Needed: the rotor of a vacuum pump's exhaust stage, which also works the oil pump. 3,000 a year, 1,440 rpm.

Datum: shaft axis and the inner end of the chamber, z = 0.
- Chamber 28 mm long, 95 mm bore centred 7.5 mm below the axis; sealing gap 0.04 mm at the top, end play 0.06 mm.
- Two opposed vanes, 7.92 mm thick, 28 mm high, flush at the gap; 4.5 mm springs between them at z 7 and 21.
- Bearings of 22 mm: z -9 to 0 and 28 to 37.8; total load 315 N.
- Driven by an 8 mm slot in another shaft, z -14.5 to -9.5, which may sit slightly out of line; up to 12 Nm.
- Lip seal for 22 mm at z 39.8 to 45.8, fitted from the outer end.
- Oil pump: 19 mm hole from z 48.5, chamber z 50.5 to 55 under a flat cover. Its single vane, 3.92 mm thick and 4.4 mm high, slides right across the shaft.

Three jobs on one axis call for one piece: C45 bar, turned, slotted, hardened on the journals and ground between centres.

The drum is 79.92 × 27.94 mm, with two 8 mm slots that stop 11.5 mm from the axis, 0.5 mm below a flush vane.

At the inner end a tongue 7.92 mm thick and 5 mm long engages 4.5 mm of the driving slot. It can slide and tilt a little, so neither shaft forces the other's bearings. At 12 Nm the contact peaks at about 50 N/mm², which C45 takes.

Past the outer journal a cone drops to 18.94 mm. It leads the seal's lip up without damage, and the smaller end turns in the oil pump's 19 mm hole. A 4 mm slot, 4.5 mm deep, crosses this end for the oil vane. The end stops 0.1 mm short of the cover. That gap governs the oil pump's leakage, so the end face is ground to length.

The model, in FreeCAD:

```python
"""LV rotor."""

from math import radians, tan
import FreeCAD as App
import Part
from FreeCAD import Vector

BORE, OFFSET, SEAL_GAP, END_PLAY = 95, 7.5, 0.04, 0.06  # the gap is 0.02 for the foil under the rotor when the stage is set, and half the bearings' 0.04 play
ROTOR_D = BORE - 2 * OFFSET - 2 * SEAL_GAP
LV_L = 28
END_T = 18
PUMP_T = 9
BEARING_D, JOURNAL_D, NECK_D = 22, 21.96, 20
LV_NOSE = 9
TONGUE = 5
LV_CENTRES = (3, 7)
SLOT_W = 8
SLOT_ROOT = 11.5
VANE_T = 7.92
LV_SPRINGS = (-7, 7)
SPRING_HOLE = 5
OIL_ROTOR = 19
OIL_DEPTH = 4.5
OIL_SLOT = 4
OIL_CONE = 2.5
LEAD = tan(radians(30))  # slope of the centre holes


def turned(profile):
    """A round body from its outside (radius, z)."""
    points = [(0, profile[0][1]), *profile, (0, profile[-1][1])]
    points.append(points[0])
    face = Part.Face(Part.makePolygon([Vector(r, 0, z) for r, z in points]))
    return face.revolve(Vector(0, 0, 0), Vector(0, 0, 1), 360)


def drum_profile(length):
    a, b = END_PLAY / 2, length - END_PLAY / 2
    return [(JOURNAL_D / 2, a), (ROTOR_D / 2, a), (ROTOR_D / 2, b), (JOURNAL_D / 2, b)]


OIL_SLOT_FLOOR = LV_L + END_T + PUMP_T - OIL_DEPTH - 0.1
LV_ENDS, LV_CONE = (-LV_NOSE - TONGUE, LV_L + END_T + PUMP_T - 0.1), LV_L + END_T - 0.4
LV_PROFILE = [(NECK_D / 2, LV_ENDS[0]), (NECK_D / 2, -LV_NOSE - 1), (JOURNAL_D / 2, -LV_NOSE), *drum_profile(LV_L),
              (JOURNAL_D / 2, LV_CONE), (OIL_ROTOR / 2 - 0.03, LV_CONE + OIL_CONE + 0.1), (OIL_ROTOR / 2 - 0.03, LV_ENDS[1])]


def slotted_rotor(profile, length, springs, centres):
    rotor = turned(profile)
    for (_, z), way, depth in zip((profile[0], profile[-1]), (1, -1), centres):
        rotor = rotor.cut(Part.makeCone(depth * LEAD, 0, depth, Vector(0, 0, z), Vector(0, 0, way)))
    for x in (-SLOT_ROOT - BORE, SLOT_ROOT):
        rotor = rotor.cut(Part.makeBox(BORE, SLOT_W, length, Vector(x, -SLOT_W / 2, 0)))
    for s in springs:
        rotor = rotor.cut(Part.makeCylinder(SPRING_HOLE / 2, BORE, Vector(-BORE / 2, 0, length / 2 + s), Vector(1, 0, 0)))
    return rotor


part = slotted_rotor(LV_PROFILE, LV_L, LV_SPRINGS, LV_CENTRES)
for y in (-VANE_T / 2 - SLOT_W, VANE_T / 2):
    part = part.cut(Part.makeBox(BEARING_D, SLOT_W, TONGUE, Vector(-BEARING_D / 2, y, LV_ENDS[0])))
part = part.cut(Part.makeBox(BEARING_D, OIL_SLOT, END_T, Vector(-BEARING_D / 2, -OIL_SLOT / 2, OIL_SLOT_FLOOR)))

result = part.removeSplitter()
Part.show(result)
```
